Design the folding right rear arm of a 102 g quadcopter, 200,000 a year, with x running outward from its hinge axis and z up from its top face. It turns through 100 degrees between two stops on a 4.0 mm post, between cheeks at z = 0.2 and -9.4 mm, and a sprung leaf, 4.95 mm from the axis and ending at z = -3.3 mm, must click it in place at both ends. At x = 62.9 mm it holds a rotor shaft in two bushes, 3.0 mm across, with flanges seated at z = -2.95 and -11.5 mm, and at x = 68.9 mm a motor 7.0 mm across with its face at z = -3.9 mm, which drives a 9.96 mm gear above the upper bush. The rotor lifts up to 0.42 N, and two 0.8 mm motor leads must reach the hinge unseen from above. A cap over the gear hooks under two ledges at z = -6.8 mm, and a cover closes the pod from below at z = -11.5 mm, with two 1.4 mm screws 8.6 mm from the rotor's axis.

Lift bends the root by only 0.42 x 62.9 = 26 N mm, so a light channel is enough. It is injection moulded in ABS and open below: the leads lie in it between two rows of vent holes, where they hardly show from above, and its hollows open up or down.

The deck is 1.25 mm thick and the walls 1.1 mm. Just below its bevelled top edges the arm narrows from about 8.7 mm at the hinge to 7.5 mm at the rotor, and the flanks flare by 10 degrees. Three webs in a zigzag stiffen the open section against twist, and their slots hold the leads. Beside the 4.1 mm hinge bore a groove, 1 mm wide and 2 mm high, takes the leads one above the other.

Two bumps stand 0.65 mm proud of the knuckle. Each lies 10 degrees off the leaf's middle at its end position, so the leaf presses the arm on its stop. The bush seats, and the last 3 mm of the motor's socket, are 0.04 mm tight.

The part in CadQuery (millimetres):

```python
"""Rear right arm."""

import math
import cadquery as cq

WALL, RIB, DRAFT, RIB_DRAFT = 1.1, 1.1, 1.0, 0.8
SKIN_DRAFT = 0.6
PLAY = 0.2  # between mouldings that move on each other
CORNER_R, ROOT_R = 0.5, 0.3  # inside corners between walls, and at the roots of ribs and bosses
SMALL_SCREW = dict(length=5, pilot=1.1)
REAR = dict(reach=62.9, depth=9.2, level=15, neck=11.2, open=-23.5, shut=76.5, groove=(17.0, 10.0), finger=(3.3, 11.8))
ARM_ROOT_W, ARM_TIP_W, ARM_DRAFT, DECK = 8.6, 7.4, 10.0, 1.25
KNUCKLE_D = 9.7
PIVOT_D = 4.0
PIVOT_PLAY = 0.1
LEAD_WAY_Y, LEAD_WAY_H, LEAD_EXIT_X = (3.0, 4.0), 2.0, -1.4  # a groove inside the knuckle, which opens behind the pivot, where the arm is not bent
VENT_D, VENT_PITCH, VENT_ROWS, VENT_COUNT, VENT_START = 1.6, 3.15, 3.2, 6, 11.2  # the first pair lies VENT_START from the rotor
GROOVE_W, GROOVE_DEPTH = 0.8, 0.3
POD_D, POD_FLARE, POD_DEPTH = 15.8, 6.5, 11.5
POD_NOSE_D = 9.0  # round the motor; it bulges from the round pod
POD_EAR_R, POD_EAR_ANGLE, POD_EAR_D = 8.6, 100, 3.2
CHAMBER_D, CHAMBER_DEPTH = 12.4, 2.95
BUMP_D, BUMP_HIGH, BUMP_ANGLE = 1.4, 0.65, 10.0  # detent of about 55 mN m, which presses the arm on its stop
FINGER_LAP = 2.4
WEBS, WEB_ANGLE, WEB_DEPTH, LEAD_SLOT_W, LEAD_SLOT_Z = (15, 23, 31), 40, 7.4, 1.65, -6.4  # a zigzag that stiffens the open channel against twist and holds the leads
STOP_PADS = [(-1, (5.2, 8.0), -3.0), (1, (10.5, 14.5), -5.4)]  # upright faces by which a rear arm meets the lower shell: side, from and to, top
MODULE = 0.3
PINION_TEETH = 8
GEAR_TEETH = 32
PINION_TIP_D = 3.24
CENTRES = MODULE * (PINION_TEETH + GEAR_TEETH) / 2
MOTOR_D = 7.0
MOTOR_Z = -3.9
MOTOR_GRIP = 3.0
PINION_HUB_D = 1.85
BUSH_D = 3.0
BUSH_L = 2.0
SHAFT_D = 1.5
PRESS = 0.04
HOOK_X = (-0.4, 1.4)
HOOK_Y = (5.55, 6.5)
HOOK_Z = -6.8


def tan(degrees):
    return math.tan(math.radians(degrees))


def polar(radius, degrees, about=(0, 0)):
    return about[0] + radius * math.cos(math.radians(degrees)), about[1] + radius * math.sin(math.radians(degrees))


def outline(corners, z=0, inset=0.0):
    """The wire through corners (x, y, radius) at height z, drawn in by inset."""
    spots = [cq.Vector(x, y, z) for x, y, _ in corners]
    hand = math.copysign(1, sum(a.cross(b).z for a, b in zip(spots, spots[1:] + spots[:1])))
    bends = []
    for before, spot, after, (*_, radius) in zip(spots[-1:] + spots, spots, spots[1:] + spots[:1], corners):
        a, b = (spot - before).normalized(), (after - spot).normalized()
        turn = math.atan2(a.cross(b).z, a.dot(b))
        spot = spot + cq.Vector(-(a + b).y, (a + b).x, 0).normalized() * (hand * inset / math.cos(turn / 2))
        radius = radius and max(radius - inset * math.copysign(1, turn * hand), 0.1)
        lead, rise = radius * abs(math.tan(turn / 2)), radius * (1 / math.cos(turn / 2) - 1)
        bends.append((spot - a * lead, spot + (b - a).normalized() * rise, spot + b * lead) if radius else (spot,))
    edges = []
    for bend, following in zip(bends, bends[1:] + bends[:1]):
        if len(bend) > 1:
            edges.append(cq.Edge.makeThreePointArc(*bend))
        edges.append(cq.Edge.makeLine(bend[-1], following[0]))
    return cq.Wire.assembleEdges(edges)


def egg(x0, d0, x1, d1, z=0, inset=0.0):
    """The wire round two circles on the x axis, the first behind the second."""
    r0, r1 = d0 / 2 - inset, d1 / 2 - inset
    angle = math.degrees(math.acos((r0 - r1) / (x1 - x0)))
    back = [cq.Vector(*polar(r0, a, (x0, 0)), z) for a in (angle, 180, -angle)]
    front = [cq.Vector(*polar(r1, a, (x1, 0)), z) for a in (-angle, 0, angle)]
    return cq.Wire.assembleEdges([
        cq.Edge.makeThreePointArc(*back),
        cq.Edge.makeLine(back[2], front[0]),
        cq.Edge.makeThreePointArc(*front),
        cq.Edge.makeLine(front[2], back[0]),
    ])


def lofted(*wires):
    return cq.Solid.makeLoft(list(wires), True)


def drafted(corners, root_z, tip_z, draft=RIB_DRAFT):
    """A rib, pad or window of that plan at its tip, wider toward its root."""
    return lofted(outline(corners, root_z, -abs(tip_z - root_z) * tan(draft)), outline(corners, tip_z))


def rib(x0, x1, y0, y1, root_z, tip_z, draft=RIB_DRAFT):
    return drafted([(x0, y0, 0), (x1, y0, 0), (x1, y1, 0), (x0, y1, 0)], root_z, tip_z, draft)


def boss(x, y, d, root_z, tip_z, draft=RIB_DRAFT):
    """A round boss, or the pin that cores a hole: d across at its tip."""
    high = abs(tip_z - root_z)
    plane = cq.Plane(origin=(x, y, root_z), xDir=(1, 0, 0), normal=(0, 0, math.copysign(1, tip_z - root_z)))
    return cq.Solid.makeCone(d / 2 + high * tan(draft), d / 2, high).moved(cq.Location(plane))


def bore(x, y, d, mouth_z, end_z, lead=0.2, draft=0.0):
    """A hole with a lead-in at its mouth: d across half way down."""
    way, taper = math.copysign(1, end_z - mouth_z), abs(end_z - mouth_z) / 2 * tan(draft)
    hole = (
        cq.Workplane("XZ")
        .polyline([
            (0, mouth_z - way * 0.05),
            (d / 2 + taper + lead + 0.05, mouth_z - way * 0.05),
            (d / 2 + taper, mouth_z + way * lead),
            (d / 2 - taper, end_z),
            (0, end_z),
        ])
        .close()
        .revolve(360, (0, 0, 0), (0, 1, 0))
    )
    return hole.solids().val().moved(cq.Location((x, y, 0)))


def pilot(x, y, size, mouth_z, end_z, draft=RIB_DRAFT):
    """The cored hole that a screw of that size forms its thread in."""
    return bore(x, y, size["pilot"], mouth_z, end_z, 0.15, draft)


def group(shapes):
    return cq.Workplane("XY").newObject(shapes)


def inside_corners(part, fitting=None):
    """The edges at which two faces meet in a sharp hollow; only those on this fitting, if one is given."""
    body, first, corners = part.val(), {}, []
    for face in body.Faces():
        for edge in face.Edges():
            other = first.setdefault(edge.hashCode(), face)
            if other is face:
                continue
            middle = edge.positionAt(0.5)
            a, b = face.normalAt(middle), other.normalAt(middle)
            # Beside a hollow edge, a step across it leads into the material
            if math.degrees(a.getAngle(b)) > 40 and body.isInside(middle + (a - b) * 0.002):
                if fitting is None or fitting.val().distance(cq.Vertex.makeVertex(*middle.toTuple())) < 1e-3:
                    corners.append(edge)
    return part.newObject(corners)


def arm_half_width(x, depth=0.0):
    return (ARM_ROOT_W + (ARM_TIP_W - ARM_ROOT_W) * x / REAR["reach"]) / 2 + depth * tan(ARM_DRAFT)


def knuckle_radius(depth):
    return KNUCKLE_D / 2 + depth * tan(RIB_DRAFT)


def pod_plan(z, inset=0.0, nose=POD_NOSE_D):
    """About the rotor's axis. The nose holds the motor."""
    return egg(0, POD_D - 2 * z * tan(POD_FLARE), CENTRES, nose - 2 * z * tan(DRAFT), z, inset)


def pod_ears():
    return [polar(POD_EAR_R, way * POD_EAR_ANGLE) for way in (1, -1)]


def under_arm():
    """All that lies below the arm's lower edge, which deepens toward the pod."""
    reach, depth = REAR["reach"], REAR["depth"]
    edge = [(-30, -depth), (REAR["level"], -depth), (reach - 12.5, -REAR["neck"]), (reach - 9.3, -POD_DEPTH), (120, -POD_DEPTH), (120, -40), (-30, -40)]
    return cq.Workplane("XZ", origin=(0, 40, 0)).polyline(edge).close().extrude(80)


def beam(x0, inset, top):
    """The plans of the arm's flared section, under the pod and at the top."""
    def plan(z):
        root, end = x0 + z * tan(DRAFT), REAR["reach"] - 5
        return outline([(x, way * (arm_half_width(x, -z) - inset), 0) for x, way in ((root, -1), (end, -1), (end, 1), (root, 1))], z)

    return [plan(-POD_DEPTH - 1 - inset), plan(top)]


def arm_root(inset=0.0):
    """The wedge by which the flared section runs into the knuckle."""
    half = [(-1, ARM_ROOT_W / 2 - 0.3 - inset, 0), (12, 9 - inset, 0), (REAR["reach"], 9, 0)]
    return drafted([*half, *((u, -v, 0) for u, v, _ in half[::-1])], -POD_DEPTH - 3, 1)


def lead_side():
    """The side of the right arm's knuckle on which the leads leave it."""
    return math.copysign(1, REAR["open"] - REAR["shut"])


def arm_rooms():
    """What is hollow from below: channel, pod and the leads' way through the knuckle."""
    side, x, depth = lead_side(), REAR["reach"], REAR["depth"]
    inner, outer = LEAD_WAY_Y
    way = [(7.5, 1.0, 0), (7.5, outer, 0), (LEAD_EXIT_X, outer, 0.5), (LEAD_EXIT_X - 1, 6.5, 0), (-6.5, 6.5, 0), (-6.5, inner, 0), (2.6, inner, 2), (4.2, 1.0, 0)]
    channel = (
        cq.Workplane(obj=lofted(*beam(PIVOT_D / 2 + 1.5, WALL, -DECK)))
        .intersect(arm_root(WALL))
        .cut(boss(x, 0, CHAMBER_D + 1.8, 0, MOTOR_Z))
        .solids()
    )
    pod = (
        cq.Workplane(obj=lofted(pod_plan(-POD_DEPTH - 1, WALL), pod_plan(MOTOR_Z, WALL)))
        .cut(group([boss(u, v, POD_EAR_D - 0.2, MOTOR_Z + 1, -POD_DEPTH - 2) for u, v in pod_ears()]))
        .cut(rib(CENTRES - 0.8, CENTRES + 6, -9, 9, MOTOR_Z + 1, -POD_DEPTH - 2))
        .solids()
        .translate((x, 0, 0))
    )
    return channel, pod, drafted([(u, side * v, r) for u, v, r in way], -depth - 1, LEAD_WAY_H - depth)


def arm_top_bores():
    """What is cored from above: the hinge, the gear chamber, the upper bush's seat, the shaft's way, and the ways for the pinion's hub and the cap's hooks."""
    x = REAR["reach"]
    return [
        boss(0, 0, PIVOT_D + PIVOT_PLAY, 1, -REAR["depth"] - 1, SKIN_DRAFT),
        bore(0, 0, PIVOT_D + 2 * PLAY, 0, -0.35, 0.3),
        bore(x, 0, CHAMBER_D, 0, -CHAMBER_DEPTH),
        bore(x, 0, BUSH_D - PRESS, -CHAMBER_DEPTH, -CHAMBER_DEPTH - BUSH_L - 0.2, 0.15),
        boss(x, 0, SHAFT_D + 0.6, -CHAMBER_DEPTH - 1, 1 - POD_DEPTH, DRAFT),
        boss(x + CENTRES, 0, PINION_HUB_D + 0.4, 1, -1),
        *hook_ways(),
    ]


def hook_ways():
    x0, x1 = (REAR["reach"] + u for u in HOOK_X)
    return [rib(x0 - PLAY, x1 + PLAY, *sorted((way * (HOOK_Y[0] - 0.65), way * (HOOK_Y[1] + 0.15))), 0.1, HOOK_Z, 1.6) for way in (1, -1)]


def pinion_pocket():
    return boss(REAR["reach"] + CENTRES, 0, PINION_TIP_D + 0.5, MOTOR_Z - 1, -0.9)


def right_arm():
    x, floor, bevel = REAR["reach"], -CHAMBER_DEPTH - WALL / 2, 0.4
    (low, high), (channel, pod, lead_way) = beam(0, 0, -bevel), arm_rooms()
    pod_body = lofted(pod_plan(-POD_DEPTH - 1), pod_plan(MOTOR_Z + WALL), pod_plan(-bevel, nose=5.6), pod_plan(0, bevel, 5.6))
    part = (
        cq.Workplane(obj=lofted(low, high, beam(0, bevel, 0)[1]))
        .intersect(arm_root())
        .union(boss(0, 0, KNUCKLE_D, -POD_DEPTH - 1, 0))
        .union(pod_body.moved(cq.Location((x, 0, 0))))
        .union(group([boss(x + u, v, POD_EAR_D - 1, -POD_DEPTH - 1, -1.2, 3.3) for u, v in pod_ears()]))
    )
    for way, ends, top in STOP_PADS:
        face = [(u, way * (arm_half_width(u, REAR["depth"]) + 0.04 - (REAR["depth"] + top) * tan(RIB_DRAFT)), 0) for u in ends]
        part = part.union(drafted([*face, *((u, way * 3.6, 0) for u in ends[::-1])], -POD_DEPTH - 1, top))

    # Bearing tube, motor socket, ledges for the cap's hooks, webs and the two detent bumps
    part = (
        part.cut(pod)
        .union(boss(x, 0, BUSH_D + 2, floor, -POD_DEPTH - 1, DRAFT))
        .union(boss(x + CENTRES, 0, MOTOR_D + 1.65, floor - 0.2, -POD_DEPTH - 1, DRAFT))
    )
    part = inside_corners(part, pod).fillet(ROOT_R)
    ledges = [rib(x + HOOK_X[0] - 0.1, x + HOOK_X[1] + 0.1, *sorted((way * HOOK_Y[1], way * POD_D / 2)), MOTOR_Z + 0.3, HOOK_Z) for way in (1, -1)]
    part = part.union(group(ledges)).cut(channel)
    notch = cq.Workplane(obj=rib(0, x, -LEAD_SLOT_W / 2, LEAD_SLOT_W / 2, -WEB_DEPTH - 1, LEAD_SLOT_Z)).union(
        cq.Solid.makeCylinder((LEAD_SLOT_W - 0.01) / 2, x, cq.Vector(0, 0, LEAD_SLOT_Z), cq.Vector(1, 0, 0))
    )
    for k, u in enumerate(WEBS):
        web = rib(-RIB / 2, RIB / 2, -9, 9, 0, -WEB_DEPTH).moved(cq.Location((u, 0, 0), (0, 0, 1), WEB_ANGLE * (-1) ** k))
        part = part.union(cq.Workplane(obj=web).cut(notch).intersect(lofted(*beam(0, WALL / 2, -DECK / 2))))
    part = (
        inside_corners(part, channel)
        .filter(lambda edge: LEAD_SLOT_Z + 1 <= edge.positionAt(0.5).z <= 0)
        .filter(lambda edge: edge.positionAt(0.5).x < x - POD_D / 2 or edge.positionAt(0.5).z > -DECK - 0.01)
        .fillet(CORNER_R)
    )
    part = part.cut(lead_way)
    depth = REAR["finger"][0]
    for angle in (REAR["open"] - lead_side() * BUMP_ANGLE, REAR["shut"] + lead_side() * BUMP_ANGLE):
        part = part.union(boss(*polar(knuckle_radius(depth) + BUMP_HIGH - BUMP_D / 2, 180 - angle), BUMP_D - 0.06, -POD_DEPTH, FINGER_LAP - depth))
    part = part.cut(under_arm()).cut(group([*arm_top_bores(), pinion_pocket()]))
    part = (
        inside_corners(part)
        .filter(lambda edge: edge.geomType() == "CIRCLE" and abs(edge.positionAt(0.5).z + CHAMBER_DEPTH) <= 0.01)
        .fillet(ROOT_R)
    )

    # The motor's seat grips over its straight part; what leads to it has draft, and four crush ribs
    seats = [
        bore(x, 0, BUSH_D - PRESS, -POD_DEPTH, BUSH_L + 0.2 - POD_DEPTH, 0.15),
        bore(x + CENTRES, 0, MOTOR_D - PRESS, MOTOR_Z - MOTOR_GRIP, MOTOR_Z, 0.1),
    ]
    crush_ribs = [
        boss(*polar(MOTOR_D / 2 + 0.4, 45 + 90 * k, (x + CENTRES, 0)), 0.81, MOTOR_Z - MOTOR_GRIP + 0.1, 0.3 - POD_DEPTH, 0.55)
        for k in range(4)
    ]
    part = (
        part.cut(group(seats))
        .cut(boss(x + CENTRES, 0, MOTOR_D + 0.05, -POD_DEPTH - 0.1, MOTOR_Z - MOTOR_GRIP + 0.05))
        .union(group(crush_ribs))
        .cut(group([pilot(x + u, v, SMALL_SCREW, -POD_DEPTH, SMALL_SCREW["length"] - POD_DEPTH) for u, v in pod_ears()]))
    )

    vents = (
        cq.Workplane("XY")
        .center(x - VENT_START - VENT_PITCH * (VENT_COUNT - 1) / 2, 0)
        .rarray(VENT_PITCH, VENT_ROWS, VENT_COUNT, 2)
        .circle(VENT_D / 2)
        .extrude(-DECK - 0.1)
    )
    (ahead, behind), half = REAR["groove"], ARM_ROOT_W / 2 + 0.4
    groove = (
        cq.Workplane("XY")
        .polyline([(ahead - GROOVE_W / 2, half), (behind - GROOVE_W / 2, -half), (behind + GROOVE_W / 2, -half), (ahead + GROOVE_W / 2, half)])
        .close()
        .extrude(-GROOVE_DEPTH)
    )
    return part.cut(vents).cut(groove)


result = right_arm()
```
